The front of a toy triceratops's head, with snout, brows and neck frill, is one shell that carries everything else on the head. With the datum on the centre plane, z pointing 35° forward of upright and y back and up, two brow horns with 8.8 mm spigots sit at x ±14.3, y 9.1, z 16.5 and a nose horn with a 7.8 mm spigot at y -38.9, z 26.7, all spigots along z, each keyed by a 0.5 mm flat at its back, while the horns' seats lean 17° back from z and the brow horns are turned 18° outward about it; eye lenses about 21 x 11 mm enter from the sides at x ±18.4, y -15.4, z 17.2, a 2 mm plate shows five dark panels through the frill, and 2.6 mm screws along z hold the frill's back at x ±25.5, y 44.5 and x ±9.2, y -1.5, and the jaw at x ±8.5, y -30. It must survive 0.85 m falls of a 515 g toy and keep horns and lenses on under a 90 N pull; 100,000 a year.

Nearly every neighbour arrives along z, so I pull the mould that way. Frill, horn seats and screw bosses release together, and only the eyes and nostrils need slides from the sides. ABS takes the falls and can be cemented to the horns and lenses.

The skull's wall is 1.6 mm, and the lips stand 0.5 mm proud of it. The frill has a 2.2 mm skin and a rim 4.4 mm deep, so the panel plate lies between skin and back and needs no fastening. Both are measured along z; square to the surface, the skin is about 1.7 mm thick where the wings are steepest. A 1.6 mm bevel takes the sharp edge off the frill.

Each horn stands on a mound with a hole about 2.9 mm deep, which gives the cement a wall as well as a face. The mounds are hollow behind, so that they don't sink as they cool. A raised lid, 1.3 mm high, frames each eye.

The part in CadQuery (millimetres):

```python
"""Face shell."""

import math
import cadquery as cq

SIDE = cq.Plane.named("YZ")  # frame of the outlines drawn in side view: x back, y up, z to the left
WALL = 1.8
BOSS_DRAFT = 0.6
HEAD_TILT = 35
HEAD = cq.Plane(cq.Vector(0, 60, 100), cq.Vector(1, 0, 0), cq.Vector(0, -math.sin(math.radians(HEAD_TILT)), math.cos(math.radians(HEAD_TILT))))
SKULL = [
    (-4, [(0, 93), (5, 92.6), (9, 91.6), (12, 89.8), (13.3, 87), (13.8, 83), (14.2, 72), (14.6, 58)]),
    (5, [(0, 96.4), (5.5, 96), (10, 94.8), (13.8, 92.8), (15.5, 89), (16.2, 84), (16.6, 72), (17, 58)]),
    (14, [(0, 99), (6, 98.8), (11, 97.8), (15.6, 95.6), (17.8, 91), (18.6, 84), (19, 72), (19.4, 58)]),
    (22, [(0, 103.5), (6.5, 103.8), (12, 102.6), (16, 98), (19.6, 92.5), (21, 85), (21.4, 72), (21.8, 58)]),
    (29, [(0, 109.6), (7.5, 111.6), (15, 110.4), (17.2, 102.5), (20.7, 95), (23, 86), (23.5, 72), (23.9, 58)]),
    (37, [(0, 114), (8, 116), (16.8, 114.8), (19, 106), (21.8, 97), (24.8, 87), (25.3, 72), (25.7, 58)]),
    (46, [(0, 116), (8, 116.8), (16.6, 115.4), (20, 107.5), (22.7, 98), (25.8, 87), (26.4, 72), (26.8, 58)]),
    (56, [(0, 117), (8, 116.8), (16, 115), (20.8, 108), (23.4, 98), (26.2, 87), (27, 72), (27.5, 58)]),
    (70, [(0, 118), (8, 117.4), (15.8, 114.8), (21.3, 108.5), (24, 98), (26.8, 87), (27.7, 72), (28.3, 58)]),
    (88, [(0, 119), (8, 118.2), (15.8, 115.5), (21.8, 109.5), (24.8, 98), (27.6, 87), (28.5, 72), (29.2, 58)]),
]
SNOUT = [((0, 1, 85), (0, -1, 0.03)), ((5.5, 1, 85), (0.66, -0.75, 0.03)), ((0, 1, 85), (0, -1, -0.25)), ((5.5, 1, 85), (0.66, -0.72, -0.32))]  # facets: a point and the way it faces
MOUTH = [(-10, 70), (7, 70), (9, 76.5), (15, 80.5), (22, 78), (30, 79.5), (35, 79), (43, 75), (51, 75.5), (55, 80), (100, 84)]
LIP = [(-10, 86), (13, 85.5), (19, 88), (24, 93), (30, 89), (39, 86), (49, 88), (53, 99), (100, 99)]
LIP_STEP = 0.5
HORN_LEAN, HORN_SPLAY = 18, 18
HORNS = dict(  # seat; rings (y, z, radius) from the root to the tip; spigot's diameter; core's diameter, depth and lean
    brow=dict(seat=(14.3, 58, 118.8), rings=[(0, 0, 5.9), (0.7, 8, 5.2), (0.7, 16, 4.4), (-0.3, 23.5, 3.5), (-2, 29.5, 2.5), (-3.1, 32.4, 1.6), (-3.5, 33.3, 0.5)], spigot=8.8, core=(4.4, 24, 0)),
    nose=dict(seat=(0, 12.8, 99.6), rings=[(0, 0, 5.1), (-0.9, 5, 4.3), (-2.3, 9.5, 3.3), (-3.4, 12.4, 2.3), (-4, 13.8, 1.4), (-4.3, 14.4, 0.5)], spigot=7.8, core=(4, 10, 17)))
EYE, EYE_CORNERS = [(25.8, 102), (32, 107.6), (40, 111), (46.6, 110), (44.6, 103.2), (36.5, 100)], [0.9, 14, 12, 1.6, 8, 12]
EYE_AT = (18.4, 37.5, 105.3)
EYELID, EYELID_STEP = [(24.6, 101.4), (30.5, 109), (39.5, 113.4), (49.4, 112.4), (47.6, 104), (37, 103)], 0.8
NOSTRIL = [(12, 93), (19, 94.5), (19.5, 89.5), (13, 88.5)]
FRILL_X = [0, 15, 30, 45, 72]
FRILL = [(-34, [-10, -14, -24, -35, -50]), (-10, [1, -3, -14, -26, -39.5]), (10, [7, 2, -7, -17.5, -27.5]),
         (30, [12, 8, 1, -7, -15]), (50, [15, 12, 8, 4, -2]), (76, [18, 16, 14, 12, 8])]
FRILL_EDGE = [(6, 64.4), (15.5, 63.4), (23.5, 61), (28, 57), (30, 51.5), (44, 50.5), (51, 39), (55, 28), (49, 22), (55.5, 15), (53.5, -7.5), (44, -5), (35, -6.5), (22, -20)]
PANELS = [
    [(-8, 21.5), (8, 21.5), (15.5, 36), (20.5, 50.5), (13.5, 54.6), (5, 56.3), (-5, 56.3), (-13.5, 54.6), (-20.5, 50.5), (-15.5, 36)],
    [(15, 20.4), (22, 33), (33.5, 44), (41, 39), (46, 31), (46, 23.5), (35, 18), (23, 14.8)],
    [(20, 2), (33, 11.8), (44.5, 18.5), (47, 10), (47.3, 0.3), (35, 1.2)],
]
FRILL_SKIN = 2.2
FRILL_RIM = 4.4
FRILL_BEVEL = 1.6
FRILL_SCREW, NECK_SCREW, JAW_SCREW = (25.5, 44.5, -2.5), (9.2, -1.5, -5), (8.5, -30, 4)  # x, y, and z where the bosses meet
SCREW = (2.6, 2.05, 2.9, 5.5, 5.2)


def refined(points):
    """The points of a curve, with one more between each two: on the cubic through its neighbours, eased where they are unevenly spaced."""
    out = []
    line = [points[0] * 2 - points[1], *points, points[-1] * 2 - points[-2]]
    for a, b, c, d in zip(line, line[1:], line[2:], line[3:]):
        ab, bc, cd = (max((q - p).Length, 0.01) for p, q in ((a, b), (b, c), (c, d)))
        leave = ((b - a) * (bc / ab) + (c - b) * (ab / bc)) / (ab + bc)
        arrive = ((c - b) * (cd / bc) + (d - c) * (bc / cd)) / (bc + cd)
        out += [b, (b + c) / 2 + (leave - arrive) * (bc / 8)]
    return out + [points[-1]]


def skin(sections, inset=0.0):
    """A smooth solid through open sections of points, its surface moved in by inset. Each section is shut by a straight line."""
    sections = [list(row) for row in zip(*(refined(list(line)) for line in zip(*sections)))]
    count, wires = len(sections[0]), []
    steps = [math.sqrt(sum((row[j + 1] - row[j]).Length for row in sections)) for j in range(count - 1)]
    knots = [float(sum(steps[:j])) for j in range(count)]
    for i, row in enumerate(sections):
        before, after = sections[max(i - 1, 0)], sections[min(i + 1, len(sections) - 1)]
        middle = sum(row, cq.Vector()) / count
        axis = sum(((a - middle).cross(b - middle) for a, b in zip(row, row[1:] + row[:1])), cq.Vector()).normalized()
        points = []
        for j, point in enumerate(row):
            if 0 < j < count - 1:
                a, b = point - row[j - 1], row[j + 1] - point
                inward = axis.cross(a * (b.Length / a.Length) + b * (a.Length / b.Length)).normalized()
            else:
                inward = (row[count - 1 - j] - point).normalized()
            along = after[j] - before[j]
            points.append(point + inward * (inset * min(math.hypot(1, along.dot(inward) / along.dot(axis)), 2.5)))
        wires.append(cq.Wire.assembleEdges([cq.Edge.makeSpline(points, parameters=knots), cq.Edge.makeLine(points[-1], points[0])]))
    return cq.Solid.makeLoft(wires)


def winding(points):
    return math.copysign(1, sum(a[0] * b[1] - a[1] * b[0] for a, b in zip(points, points[1:] + points[:1])))


def inset_points(points, by):
    """The corners of a polygon whose sides are moved in."""
    turn = winding(points)
    corners, out = [cq.Vector(*p) for p in points], []
    for a, b, c in zip(corners[-1:] + corners, corners, corners[1:] + corners[:1]):
        m, n = (cq.Vector(0, 0, turn).cross(d.normalized()) for d in (b - a, c - b))
        out.append((b + (m + n) * (by / (1 + m.dot(n)))).toTuple()[:2])
    return out


def outline(points, radius, inset=0.0):
    """A polygon with round corners, facing up; a radius (one for all, or a list) is less where the sides are too short for it."""
    way = int(winding(points))
    corners = [cq.Vector(*p) for p in inset_points(points, inset)][::way]
    radii = radius[::way] if isinstance(radius, list) else [radius] * len(points)
    arcs = []
    for a, b, c, r in zip(corners[-1:] + corners, corners, corners[1:] + corners[:1], radii):
        u, v = (a - b).normalized(), (c - b).normalized()
        run = min(r / math.tan(u.getAngle(v) / 2), 0.46 * (a - b).Length, 0.46 * (c - b).Length)
        arcs.append(cq.Edge.makeTangentArc(b + u * run, u * -1, b + v * run))
    edges = [e for a, b in zip(arcs, arcs[1:] + arcs[:1]) for e in (a, cq.Edge.makeLine(a.endPoint(), b.startPoint()))]
    return cq.Face.makeFromWires(cq.Wire.assembleEdges(edges))


def prism(face, z0, z1, draft=0):
    """A face of the xy plane drawn from z0 to z1, narrowing by its draft."""
    return cq.Solid.extrudeLinear(face, cq.Vector(0, 0, z1 - z0), draft).moved(cq.Location(cq.Vector(0, 0, z0)))


def peg(at, d, z0, z1, draft=BOSS_DRAFT):
    """A round post or hole that is d across at z0 and narrows toward z1; with a negative draft it widens."""
    place, height = cq.Plane(cq.Vector(at[0], at[1], z0), cq.Vector(0.6, 0.8, 0), cq.Vector(0, 0, z1 - z0)), abs(z1 - z0)
    return cq.Solid.makeCone(d / 2, d / 2 - height * math.tan(math.radians(draft)), height).moved(cq.Location(place))


def turned(profile):
    """A solid of revolution about an upright axis, from (radius, z) corners."""
    return cq.Workplane("XZ").polyline(profile).close().revolve(360, (0, 0, 0), (0, 1, 0)).val()


def beyond(point, way, size=400):
    """All that lies on one side of a plane."""
    return cq.Solid.makeCylinder(size, size, point, way)


def both_sides(half):
    """The whole of an outline that is given for x >= 0."""
    return half + [(-p[0], *p[1:]) for p in half[::-1] if p[0]]


def boss(at, tip, root, screw=SCREW):
    """The boss that a screw cuts into, from its tip to its root in the wall."""
    return peg(at, screw[4], tip, root, -BOSS_DRAFT)


def pilot(at, tip, floor, screw=SCREW):
    return peg(at, screw[1] + 0.08, tip, floor)


def on_head(shape):
    """From the product's frame into the head's."""
    return shape.moved(cq.Location(HEAD).inverse)


def across_head(points, radius, x0=-80, x1=80):
    """An outline of the side view drawn across the head."""
    return on_head(prism(outline(points, radius), x0, x1).moved(cq.Location(SIDE)))


def skull(inset=0.0):
    """Snout, brows and cheeks."""
    form = skin([[cq.Vector(x, y, z) for x, z in both_sides(half[::-1])] for y, half in SKULL], inset)
    for point, way in SNOUT:
        for side in (1, -1) if point[0] else (1,):
            facing = cq.Vector(side * way[0], *way[1:]).normalized()
            form = form.cut(beyond(cq.Vector(side * point[0], *point[1:]) - facing * inset, facing)).clean()
    return on_head(form)


def under_frill(depth=0.0):
    """All that lies behind the frill's face, from a depth along the pull."""
    wires = []
    for y, heights in FRILL:
        points = [cq.Vector(x, y, z - depth) for x, z in both_sides(list(zip(FRILL_X, heights))[::-1])]
        rest = [points[-1], *(cq.Vector(p.x, y, -70) for p in (points[-1], points[0])), points[0]]
        wires.append(cq.Wire.assembleEdges([
            cq.Edge.makeSpline(points, parameters=[-p.x for p in points]),
            *(cq.Edge.makeLine(a, b) for a, b in zip(rest, rest[1:])),
        ]))
    return cq.Solid.makeLoft(wires)


def horn_place(which, side=1):
    """Where a horn stands in the head's frame: its spigot lies along the pull, and the brow horns are turned outward about it."""
    x, y, z = HORNS[which]["seat"]
    return (
        cq.Location(HEAD.toLocalCoords(cq.Vector(side * x, y, z)))
        * cq.Location(cq.Vector(0, 0, 0), cq.Vector(0, 0, 1), -side * HORN_SPLAY if x else 0)
        * cq.Location(cq.Vector(0, 0, 0), cq.Vector(1, 0, 0), HORN_LEAN - HEAD_TILT)
    )


ALL_HORNS = [("brow", 1), ("brow", -1), ("nose", 1)]


def spigot(which, play, z0, z1):
    """A horn's spigot, with the flat that keys it, in the horn's frame."""
    d = HORNS[which]["spigot"] + 2 * play
    flat = beyond(cq.Vector(0, d / 2 - 0.5, 0), cq.Vector(0, 1, -0.012))
    return peg((0, 0), d + 0.06, z1, z0).cut(flat).rotate(cq.Vector(0, 0, 0), cq.Vector(1, 0, 0), HEAD_TILT - HORN_LEAN)


def eye_outline(inset=0.0):
    """The eye in side view, about its middle."""
    return outline([(y - EYE_AT[1], z - EYE_AT[2]) for y, z in EYE], [r - inset for r in EYE_CORNERS], inset)


def side_cores(side):
    """Eye window and nostril of one side, in the head's frame."""
    eye = prism(eye_outline(-0.05), side * 11, side * 90).moved(cq.Location(SIDE) * cq.Location(cq.Vector(*EYE_AT[1:], 0)))
    return [on_head(eye), across_head(NOSTRIL, 1, side * 5, side * 90).cut(skull(LIP_STEP + 0.4))]


def panels():
    return [outline(points, 4) for points in PANELS + [[(-x, y) for x, y in points] for points in PANELS[1:]]]


def under_mouth(half=80):
    return across_head(MOUTH + [(100, 30), (-10, 30)], 5, -half, half)


def frill_outline(inset=0.0):
    return outline(both_sides(FRILL_EDGE), 4.5 - inset, inset)


def frill_plan():
    return prism(frill_outline(-0.35), -45, 25, BOSS_DRAFT)


def under_horn(which, side):
    """The hollow of the mound that a horn stands on."""
    x, y, z = horn_place(which, side).toTuple()[0]
    return peg((x, y), HORNS[which]["spigot"] + 0.5, z - 2.9, z - 26, -4)


def pair(at):
    return [(side * at[0], *at[1:]) for side in (1, -1)]


def face_blank():
    """The face before the side cores open its eyes and nostrils."""
    face = skull()
    face = face.cut(across_head(LIP + [(100, 140), (-10, 140)], 4).cut(skull(LIP_STEP))).clean()
    face = face.cut(under_mouth(), under_frill(FRILL_SKIN - 0.6)).clean()
    lids = skull(-EYELID_STEP)
    face = face.fuse(*(across_head(EYELID, EYE_CORNERS, *sorted((side * 11.5, side * 40))).intersect(lids) for side in (1, -1))).clean()
    frill = frill_plan().intersect(under_frill()).clean()
    front = max((f for f in frill.Faces() if f.geomType() == "BSPLINE"), key=lambda f: f.Area())
    face = face.fuse(frill.chamfer(FRILL_BEVEL, None, front.Edges())).clean()
    for which, side in ALL_HORNS:
        r, place = HORNS[which]["rings"][0][2], horn_place(which, side)
        x, y, z = place.toTuple()[0]
        mound = peg((x, y), 2 * r + 2.2, z + 3, z - 22, -5)
        top = turned([(0, 0), (r + 0.4, 0), (r + 1.1, -0.4), (r + 2.2, -2), (r + 20, -40), (0, -40)]).moved(place)
        face = face.fuse(mound.intersect(top)).clean()
    face = face.cut(skull(WALL + 0.3), under_frill(FRILL_RIM)).clean()
    face = face.cut(prism(frill_outline(WALL), -60, 40).intersect(under_frill(FRILL_SKIN))).clean()
    over = under_frill(-0.5)
    face = face.cut(*(prism(panel, -40, 30).intersect(over) for panel in panels())).clean()
    for which, side in ALL_HORNS:
        place = horn_place(which, side)
        face = face.cut(peg((0, 0), 2 * HORNS[which]["rings"][0][2] + 1, 0, 5, -30).moved(place)).clean()
        face = face.cut(spigot(which, 0.05, -4, 3).moved(place), under_horn(which, side)).clean()
    # bosses
    inside, behind = skull(1.3), under_frill(1)
    face = face.fuse(*(boss(at, at[2], 35).intersect(inside) for at in pair(NECK_SCREW) + pair(JAW_SCREW))).clean()
    face = face.fuse(*(boss(at, at[2], 20).intersect(behind) for at in pair(FRILL_SCREW))).clean()
    pilots = [pilot(at, at[2], at[2] + depth) for screw, depth in ((NECK_SCREW, 16), (JAW_SCREW, 15), (FRILL_SCREW, 8)) for at in pair(screw)]
    return face.cut(*pilots).clean()


face = face_blank().cut(*side_cores(1), *side_cores(-1)).clean()

result = cq.Workplane(obj=face)
```
